Design the plate that carries the neck inside a robot figure's chest. The datum is the figure's middle, on the line through both shoulders; x is sideways, y rearward. The plate's underside lies 71 mm above that line.

- It spans two steel side plates whose inner faces are at x = ±153. At this height their edges run from y = -38 to 57.
- Neck bearing housing, from above: a 47.9 mm spigot 4 mm long at (0, -15), with four M4 screws on a 60 mm circle at 45°.
- Pan servo mount, from below: 74 mm wide, y = -80 to 24, with 3.9 mm tapping screws put in from above at (±30, -73) and (±30, 17).
- Electronics tray: M4 screws from above at (±70, 42.5).
- Loads: a 1.5 kg head, 6 N m from its drives, and 8.5 N m of bending from each raised arm through the side plates.
- Indoors; two are needed a year.

Besides holding the neck, the deck ties the two side plates together, so I weld it between them. That asks for mild steel, S235. It is laser-cut 4 mm sheet, the same depth as the housing's spigot, so the spigot doesn't stand out below into the servo mount.

The ends run from y = -32 to 54, just inside the side plates' edges, which leaves a ledge for the weld. In front, the outline tapers to a tongue 80 mm wide that reaches y = -82. It covers the servo mount and its front screws and no more.

A 48 mm hole locates the bearing housing with 0.1 mm of play. Its four screw holes and the tray's two are tapped M4 in the plate itself, so no nuts have to be held inside the chest. The servo mount's four holes are 4.5 mm clearance, because its screws bite into the mount. Two rounded windows, 50 × 56 mm, lighten the wings.

The model, in OpenSCAD:

```openscad
// Neck deck. Its underside lies on z = 0, which is 71 mm above the line through the shoulders; x and y are the figure's.

$fn = 96;

eps = 1;
sides = [1, -1];  // the robot's left, then its right
clear_4 = 4.5;
plate_4 = 4;
deck = [[-153, -32], [-70, -32], [-40, -82], [40, -82], [70, -32], [153, -32], [153, 54], [-153, 54]];
cartridge_pcd = 60;
cartridge_seat = 48;
neck_y = -15;
pan_mount_screws = [for (x = [-30, 30], y = [-58, 32]) [x, y]];
tray_y = 62.5;
tray_bolt_x = 70;

function polar(r, angle) = [r * cos(angle), r * sin(angle)];

function circle_of(pcd, count, start = 0) =
    [for (k = [0 : count - 1]) polar(pcd / 2, start + k * 360 / count)];

tray_bolts = [for (s = sides) [s * tray_bolt_x, tray_y - 20]];
deck_tapped = concat([for (p = circle_of(cartridge_pcd, 4, 45)) p + [0, neck_y]], tray_bolts);

// Through a plate that lies on z = 0.
module holes(points, d, depth) {
    for (p = points)
        translate([p.x, p.y, -eps])
            cylinder(d = d, h = depth + 2 * eps);
}

module rounded_rectangle(size, r) {
    offset(r = r)
        square([size.x - 2 * r, size.y - 2 * r], center = true);
}

module neck_deck() {
    difference() {
        linear_extrude(plate_4)
            polygon(deck);
        for (x = [-116, 116])
            translate([x, 11, -eps])
                linear_extrude(plate_4 + 2 * eps)
                    rounded_rectangle([50, 56], 8);
        holes([[0, neck_y]], cartridge_seat, plate_4);
        holes([for (p = pan_mount_screws) p + [0, neck_y]], clear_4, plate_4);
        holes(deck_tapped, 4, plate_4);
    }
}

neck_deck();
```
